A four-legged rolling toy needs two identical axles. Positions are from the axle's middle.

- Runs in plain plastic bearings of 2.2 mm bore. At the rear these reach from 2.4 to 8.5 on both sides.
- Carries a gear 2.8 mm wide, centred at 0, with a 2.05 mm bore. It is pushed on by hand from one end and must not slip or wander.
- Carries a leg hub at each end. The hub's bore is 1.85 mm from 17.7 to a solid floor at 21.0, and at least 2.05 mm further in.
- Each rear leg takes 28.5 N when a child leans on the toy, at 21.3, and at worst on the leg's outer edge at 24.
- Indoor and garden use, about 50 rpm.
- 200,000 a year.

Bending beside the bearing decides the steel. The leg's lever is 21.3 - 8.5 = 12.8 mm, so a 2 mm axle sees 28.5 x 12.8 / 0.785 = 465 MPa, and about 560 MPa with the load on the leg's outer edge. Soft wire would take a set. 23MnB4 heads well when soft and is then hardened to 36 HRC, roughly 1,100 MPa. Bare, it would rust in the garden, so it is nickel-plated.

Heading suits 200,000 pieces a year and upsets a collar of 2.8 mm without cutting. The gear is pushed up to that collar, which puts it in the middle without measuring.

The knurls grip the plastic, but the gear and the bearings must first pass over an end. The last 3.5 mm of each end are therefore stepped down to 1.8 mm, and their knurl is only 1.95 mm over its crests. The middle knurl is 2.15 mm. Each bites into its bore by 0.1 mm on the diameter. The length of 42 mm puts both ends on the hubs' floors.

The model, in FreeCAD:

```python
"""Axle, standing along Z with one end on Z = 0; its middle, from which the brief measures, is at Z = 21."""

import FreeCAD as App
import Part
from FreeCAD import Vector

AXLE_D, AXLE_LENGTH = 2, 42
AXLE_END_D, AXLE_END_LENGTH, AXLE_STEP = 1.8, 3.5, 0.2  # the ends are stepped down, so that their knurls pass the gear and the bearings
AXLE_COLLAR_D, AXLE_COLLAR_WIDTH = 2.8, 0.6  # the gear is pressed up to this collar
KNURL_RIDGES = 10
KNURL_RISE = 0.15
SHAFT_CHAMFER = 0.2
AXLE_GEAR_WIDTH = 2.8  # the gear sits on the middle of the axle, so the axle may go in either way round
AXLE_KNURLS = [
    (2 * SHAFT_CHAMFER, AXLE_END_LENGTH - AXLE_STEP, AXLE_END_D),
    ((AXLE_LENGTH - AXLE_GEAR_WIDTH) / 2 + AXLE_STEP, (AXLE_LENGTH + AXLE_GEAR_WIDTH) / 2, AXLE_D),
    (AXLE_LENGTH - AXLE_END_LENGTH + AXLE_STEP, AXLE_LENGTH - 2 * SHAFT_CHAMFER, AXLE_END_D),
]


def axle_profile():
    """Radius and height of the axle before it is knurled, from the end on Z = 0 upward."""
    end, shank, seat = AXLE_END_D / 2, AXLE_D / 2, (AXLE_LENGTH - AXLE_GEAR_WIDTH) / 2
    tip = [(0, 0), (end - SHAFT_CHAMFER, 0), (end, SHAFT_CHAMFER), (end, AXLE_END_LENGTH), (shank, AXLE_END_LENGTH + AXLE_STEP)]
    collar = [(shank, seat - AXLE_COLLAR_WIDTH - AXLE_STEP), (AXLE_COLLAR_D / 2, seat - AXLE_COLLAR_WIDTH), (AXLE_COLLAR_D / 2, seat), (shank, seat)]
    return [*tip, *collar, *[(r, AXLE_LENGTH - z) for r, z in tip[::-1]]]


def make_axle():
    points = [Vector(r, 0, z) for r, z in axle_profile()]
    profile = Part.Face(Part.makePolygon(points + points[:1]))
    axle = profile.revolve(Vector(0, 0, 0), Vector(0, 0, 1), 360)
    ridges = []
    for start, end, d in AXLE_KNURLS:
        r = (d - KNURL_RISE) / 2
        corners = [Vector(r, -KNURL_RISE, start), Vector(r + 1.2 * KNURL_RISE, 0, start), Vector(r, KNURL_RISE, start)]
        ridge = Part.Face(Part.makePolygon(corners + corners[:1])).extrude(Vector(0, 0, end - start))
        envelope = Part.makeCylinder((d + KNURL_RISE) / 2, end - start, Vector(0, 0, start))
        for i in range(KNURL_RIDGES):
            angle = (90 + 360 * i) / KNURL_RIDGES
            ridges += ridge.rotated(Vector(0, 0, 0), Vector(0, 0, 1), angle).common(envelope).Solids
    return axle.multiFuse(ridges).removeSplitter()


result = make_axle()
Part.show(result)
```
